- Job: the toothed ring and outer shell of a two-stage planetary gearbox in a tightening spindle. Datum: the motor's front face, forward positive.
- Motor: 32 mm face with a 28.5 mm mouth 4.5 mm deep, then 9 mm of M28 x 1 thread; floor 15.5 mm down.
- Planets: three per stage, 21 teeth, module 0.4, 20°, 7.8 mm off the axis. First stage at 1.0 to 8.2 mm, second at 22.5 to 36.7 mm.
- A 24.8 mm washer, 1 mm thick, ends at 0.7 mm and keeps the planets in; a DIN 472 ring for a 25 mm bore stands behind it.
- Front bearing carrier: 25.38 mm pilot at 38.2 to 42.0 mm, M28 x 1 at 44.0 to 50.7 mm.
- The next module butts at 50.9 mm.
- Reaction torque 13.3 Nm at most; greased for life.
- 1,000 a year.

One ring serves both stages. A sun of 18 teeth with planets of 21 needs 60 ring teeth, a 24 mm pitch circle.

It is turned from 16MnCr5, broached, case-hardened and ground. The tooth roots reach 25.0 mm, so I keep the bores at 25.1 mm behind the teeth and 25.4 mm ahead of them. The broach then passes right through and the 37.3 mm of teeth are cut in one stroke.

The rear end has an M28 x 1 thread and a 28.44 mm pilot for the motor's mouth. The body is 32 mm, flush with the motor's face. That leaves 3.5 mm of steel over the tooth roots. Six flats, 29 mm across and 12.5 mm long, take the spanner and still leave 2 mm.

The thinnest place is the relief next to the rear thread: (26.7 - 25.1) / 2 = 0.8 mm. It sets the limit for tightening.

The part in build123d (millimetres):

```python
"""Ring housing. It lies along z, forward positive; z = 0 is its rear end, 13 mm behind the motor's front face."""

import math
from build123d import *

def start(steps, index):
    """Where that step begins."""
    return sum(step[1] for step in steps[:index])


GEARBOX_LEN = 50.9
EDGE = 0.3  # lead-in chamfer
MODULE = 0.4
SUN_TEETH = 18
PLANET_TEETH = 21
BACKLASH = 0.04
RING_TEETH = SUN_TEETH + 2 * PLANET_TEETH
RING_HOUSING = [(28, 6.5, 1), (26.7, 2), (28.44, 4.5), (32, GEARBOX_LEN)]  # thread and pilot
RING_BORE = [(25.1, 11.4), (26.2, 1.3), (25.1, 1), (23.3, 37.3), (25.4, 4), (28.2, 2), (28, 6.9, 1)]  # the broach passes right through
RING_FLATS_AF, RING_FLATS_AT, RING_FLATS_LEN = 29, 22, 12.5


def envelope(steps, inside=False):
    """The steps with their grooves filled."""
    ds, far, near = [step[0] for step in steps], (min if inside else max), (max if inside else min)
    return [(near(far(ds[:i + 1]), far(ds[i:])), *step[1:]) for i, step in enumerate(steps)]


def corners(steps, inside=False, edge=EDGE):
    """Radius and z along a stepped face without its grooves, chamfered where a corner stands out."""
    rows, way, points = envelope(steps, inside), (-1 if inside else 1), []
    for i, (d, size, *pitch) in enumerate(rows):
        for z, other, along in ((start(rows, i), i - 1, 1), (start(rows, i + 1), i + 1, -1)):
            rise = way * (d - rows[other][0]) / 2 if 0 <= other < len(rows) else math.inf
            c = min(0.6 if pitch and not inside else edge, rise) if d and rise > 0.1 else 0
            pair = [(d / 2 - way * c, z), (d / 2, z + along * c)][::along]
            points += [p for p in dict.fromkeys(pair) if rise and (not points or math.dist(p, points[-1]) > 1e-6)]
    return points


def grooves(steps, inside=False):
    """Start, width, floor diameter and rim diameter of each groove."""
    return [(start(steps, i), step[1], step[0], rim[0]) for i, (step, rim) in enumerate(zip(steps, envelope(steps, inside))) if step[0] != rim[0]]


def half_section(steps, inside=False, edge=EDGE):
    """What lies between the axis and a stepped face, to be revolved."""
    points = [p for p in corners(steps, inside, edge) if p[0]]
    with BuildSketch(Plane.XZ) as section:
        Polygon((0, points[0][1]), *points, (0, points[-1][1]), align=None)
        for z, width, floor, rim in grooves(steps, inside):
            with Locations((0 if inside else floor / 2, z)):
                Rectangle(floor / 2 if inside else rim, width, align=Align.MIN, mode=Mode.ADD if inside else Mode.SUBTRACT)
    return section.sketch


def bore_section(steps, edge=EDGE):
    return half_section(steps, True, edge)


def polar(radius, degrees):
    return radius * math.cos(math.radians(degrees)), radius * math.sin(math.radians(degrees))


def flanks(module, teeth, root, tip, thinner):
    """The two 20 degree involute flanks of each tooth, in order round the wheel; the first tooth lies on +x."""
    base, involute = module * teeth / 2 * math.cos(math.radians(20)), lambda a: math.tan(a) - a
    low = max(base, root)
    radii = [root] * (root < base) + [low + (tip - low) * k for k in (0, 0.2, 0.55, 1)]
    half = [math.degrees((math.pi / 2 - thinner / module) / teeth + involute(math.radians(20)) - involute(math.acos(min(base / r, 1)))) for r in radii]
    return [[polar(r, 360 * n / teeth + side * a) for r, a in zip(radii, half)][::-side] for n in range(teeth) for side in (-1, 1)]


def toothed(sides):
    """The face inside a round of flanks."""
    with BuildSketch() as wheel:
        with BuildLine():
            for side, following in zip(sides, sides[1:] + sides[:1]):
                rising = math.hypot(*side[0]) < math.hypot(*side[-1])
                curve = side[-4:] if rising else side[:4]
                ThreePointArc(curve[0], curve[2 if rising else 1], curve[3])
                if len(side) > 4:
                    Line(*(side[:2] if rising else side[-2:]))
                Line(side[-1], following[0])
        make_face()
    return wheel.sketch


def inner_flanks(module, teeth, bore, backlash):
    """The broach of an inner gear."""
    return flanks(module, teeth, bore / 2 - 0.05, module * (teeth / 2 + 1.25), -backlash)


def flats(count, across, z=0):
    """What lies outside a square or hexagon with a flat toward +x."""
    with BuildSketch(Plane.XY.offset(z)) as waste:
        Circle(across)
        RegularPolygon(across / 2, count, major_radius=False, rotation=180 / count, mode=Mode.SUBTRACT)
    return waste.sketch


with BuildPart() as housing:
    revolve(half_section(RING_HOUSING))
    revolve(bore_section(RING_BORE), mode=Mode.SUBTRACT)
    extrude(flats(6, RING_FLATS_AF, RING_FLATS_AT), RING_FLATS_LEN, mode=Mode.SUBTRACT)
    with BuildSketch(Plane.XY.offset(start(RING_BORE, 3))):
        add(toothed(inner_flanks(MODULE, RING_TEETH, RING_BORE[3][0], BACKLASH)))
    extrude(amount=RING_BORE[3][1], mode=Mode.SUBTRACT)

result = housing.part
```
